Design the sloping plate that gets under opponents at the front of a 100 kg fighting robot. It falls forwards at 22 degrees. Datum is the middle of its upper edge, on the top face, and distances run down the slope.

Underneath, a steel block has three M10 threads at 93 mm, at the centre and 50 mm to each side. Two 4 mm ribs support the plate 75 mm either side of centre, down to 204 mm. Beyond that nothing holds it. A separate hard lip lies on top of the lower end, from 304 to 352 mm, widening from 503 to 536 mm. Its five M5 screws sit at 316 mm, 120 mm apart, and need threads in your plate. The robot's face behind the upper edge is 287 mm wide.

Allow 1,000 N anywhere, including the lip's front edge with no floor under it. One needed.

The overhang past the ribs sets the thickness. A load of 1,000 N at the lip's edge, 148 mm beyond the rib ends, makes 148 N m. The plate is 434 mm wide there, and at 4 mm thick its modulus is 1.16 cm³, so the stress is about 130 MPa if the full width shares the load. On the lip's corner it is 243 N m over a slanting 0.85 cm³, about 290 MPa, which needs a test. The plate is S355 steel, which yields at 355 MPa.

It is a flat laser-cut trapezium, 294 mm wide at the top, a little more than the body behind, so an opponent's edge doesn't catch on the face. The sides run straight on into those of the lip.

The plate stops at 328 mm, half-way under the lip, which gives 24 mm of overlap. Five M5 threads are tapped straight through; 4 mm is five turns. Three 11 mm holes take the M10 screws, so a bent wedge comes off quickly.

The model, in build123d:

```python
"""Wedge. Its underside lies on z = 0, so the datum on the top face is at z = 4; down the slope is -y."""

from build123d import *

WEDGE_T, WEDGE_L = 4, 328
WEDGE_TOP_W, WEDGE_BOTTOM_W, WEDGE_SLOPE_L = 294, 536, 352
LIP_SCREWS = [(x, -316) for x in range(-240, 241, 120)]
WEDGE_SCREW_S, WEDGE_SCREW_PITCH = 93, 50
CLEAR = {3: 3.4, 4: 4.5, 5: 5.5, 6: 6.6, 8: 9, 10: 11, 12: 13, 16: 17.5}


def wedge_outline(start, end):
    half = [(WEDGE_TOP_W + (WEDGE_BOTTOM_W - WEDGE_TOP_W) * s / WEDGE_SLOPE_L) / 2 for s in (start, end)]
    return (half[0], -start), (-half[0], -start), (-half[1], -end), (half[1], -end)


WEDGE_SCREWS = [(k * WEDGE_SCREW_PITCH, -WEDGE_SCREW_S) for k in (-1, 0, 1)]

with BuildPart() as part:
    with BuildSketch():
        Polygon(*wedge_outline(0, WEDGE_L), align=None)
        with Locations(*WEDGE_SCREWS):
            Circle(CLEAR[10] / 2, mode=Mode.SUBTRACT)
        with Locations(*LIP_SCREWS):
            Circle(5 / 2, mode=Mode.SUBTRACT)
    extrude(amount=WEDGE_T)

result = part.part
```
